- Carries a microswitch that feels the floor behind a small robot.
- Datum: an M2 screw square to a flat upright seat; u up the seat, v out from it, x across.
- Switch: the face that it is mounted on is parallel to the seat and faces away from it, at v = 20.3. Two M1.6 screws 6.5 mm apart along x are centred on x = 3, u = −5.1. The switch must be adjustable by 2 mm up and down.
- The switch body is 12.8 mm long; its pins point up and end at u = 0.
- Three 1.3 mm leads come from the seat side and pass round the +x edge just above the pins' ends, at about u = 0 to 5.
- A brace 8 mm wide is cemented to the inner side between seat and switch; it needs a flat 5 mm long.
- Load: 0.4 N upward on the switch's foot, which rests on the floor, 23 mm out from the seat, reversing many times a second.
- Quantity: 1,000 a year.

The switch must hang parallel to the seat, 20 mm out, with a way through for its leads. An arch does this: a 14 mm wide strip of 1 mm PVC runs up the seat, over, down a slope and down again parallel to the seat. The slope has a 6.8 mm flat for the brace. The blank is die-cut, bent hot and drilled.

At the screw hole the foot's load gives 0.4 × 23 / 1.97 mm³ = 4.7 MPa.

Two milled slots, 1.8 mm wide with 4 mm between end centres, give the adjustment. The switch sits 3 mm off centre, so the outer slot would break out of a 14 mm strip. A lug 2 mm wide and 9 mm long carries it, leaving 1.85 mm outside the slot. The lug stops at about the height of the pins' ends, so the leads can pass above it.

The part in FreeCAD (millimetres):

```python
"""Sensor arm. The origin is the middle of the strip's lower end at the seat, with y up the seat and z toward it: u = y - 5, v = 0.5 - z, and x is the brief's."""

import math
import FreeCAD as App
import Part
from FreeCAD import Vector

PVC = 1  # thickness of the strip
M2_CLEAR, M16_CLEAR = 2.2, 1.8
ARM_W, ARM_TAIL = 14, 5
ARM_LUG = (2, 9)  # width and length of the lug at its lower corner on the +x edge, which takes the outer slot; the leads pass above it
ARM_LEGS, ARM_RADII = [(16, 85), (12, 5), (13, -60), (12, -95)], [2.5, 7, 4]
SENSOR_AT = 7.5  # down the arm's last leg
SENSOR_X = 3  # puts the foot behind the centre of mass, so both wheels grip alike
TRIM = 2  # the feeler switch slides so far each way in two slots: 3 degrees of lean, and a tenth of the load on the foot
SENSOR_HOLES = 6.5


def polar(length, degrees):
    return Vector(0, length * math.cos(math.radians(degrees)), length * math.sin(math.radians(degrees)))


def on_leg(legs, k, at, x=0):
    """A place on the middle plane of a strip's leg k, in the strip's own frame: y along the leg, z square to it."""
    first = legs[0][1]
    spot = sum((polar(length, heading - first) for length, heading in legs[:k]), polar(at, legs[k][1] - first))
    return App.Placement(spot + Vector(x, 0, 0), App.Rotation(Vector(1, 0, 0), legs[k][1] - first))


def strip_section(legs, radii, thickness):
    """The edge of a bent strip that starts at the origin along y."""
    turns = [b[1] - a[1] for a, b in zip(legs, legs[1:])]
    setbacks = [0, *((r + thickness / 2) * math.tan(math.radians(abs(t) / 2)) for r, t in zip(radii, turns)), 0]
    sides, ends = [], []
    for side in (thickness / 2, -thickness / 2):
        corner, flats, edges = Vector(), [], []
        for k, (length, heading) in enumerate(legs):
            way = heading - legs[0][1]
            flats.append([corner + polar(side, way + 90) + polar(s, way) for s in (setbacks[k], length - setbacks[k + 1])])
            corner = corner + polar(length, way)
            if k:
                a, b, turn = flats[k - 1][1], flats[k][0], turns[k - 1]
                rise = -(b - a).Length / 2 * math.tan(math.radians(turn / 4))
                middle = (a + b) * 0.5 + polar(rise, way - turn / 2 + 90)
                edges.append(Part.Arc(a, middle, b).toShape())
            edges.append(Part.LineSegment(*flats[k]).toShape())
        sides.append(edges)
        ends.append((flats[0][0], flats[-1][1]))
    start, end = [Part.LineSegment(a, b).toShape() for a, b in zip(*ends)]
    return Part.Face(Part.Wire([*sides[0], end, *reversed(sides[1]), start]))


ARM_HOLES = [(0, ARM_TAIL, 0, M2_CLEAR)]
ARM_SLOTS = [on_leg(ARM_LEGS, 3, SENSOR_AT, SENSOR_X + side * SENSOR_HOLES / 2) for side in (-1, 1)]


def bent_strip(width, legs, radii, holes):
    section = strip_section(legs, radii, PVC)
    strip = section.translated(Vector(-width / 2, 0, 0)).extrude(Vector(width, 0, 0))
    for leg, at, x, d in holes:
        hole = Part.makeCylinder(d / 2, 2 * PVC, Vector(0, 0, -PVC))
        strip = strip.cut(hole.transformed(on_leg(legs, leg, at, x).toMatrix()))
    return strip


def slot_cutter(length, width):
    """A slot along y, with its length between the centres of its ends."""
    r, h = width / 2, length / 2
    outline = Part.Wire([
        Part.LineSegment(Vector(r, -h, -PVC), Vector(r, h, -PVC)).toShape(),
        Part.Arc(Vector(r, h, -PVC), Vector(0, h + r, -PVC), Vector(-r, h, -PVC)).toShape(),
        Part.LineSegment(Vector(-r, h, -PVC), Vector(-r, -h, -PVC)).toShape(),
        Part.Arc(Vector(-r, -h, -PVC), Vector(0, -h - r, -PVC), Vector(r, -h, -PVC)).toShape(),
    ])
    return Part.Face(outline).extrude(Vector(0, 0, 2 * PVC))


strip = bent_strip(ARM_W, ARM_LEGS, ARM_RADII, ARM_HOLES)
lug = Part.makeBox(*ARM_LUG, PVC, Vector(0, -ARM_LUG[1], -PVC / 2))
lug = lug.transformed(on_leg(ARM_LEGS, 3, ARM_LEGS[3][0], ARM_W / 2).toMatrix())
arm = strip.fuse(lug).removeSplitter()
for slot in ARM_SLOTS:
    arm = arm.cut(slot_cutter(2 * TRIM, M16_CLEAR).transformed(slot.toMatrix()))

result = arm
Part.show(result)
```
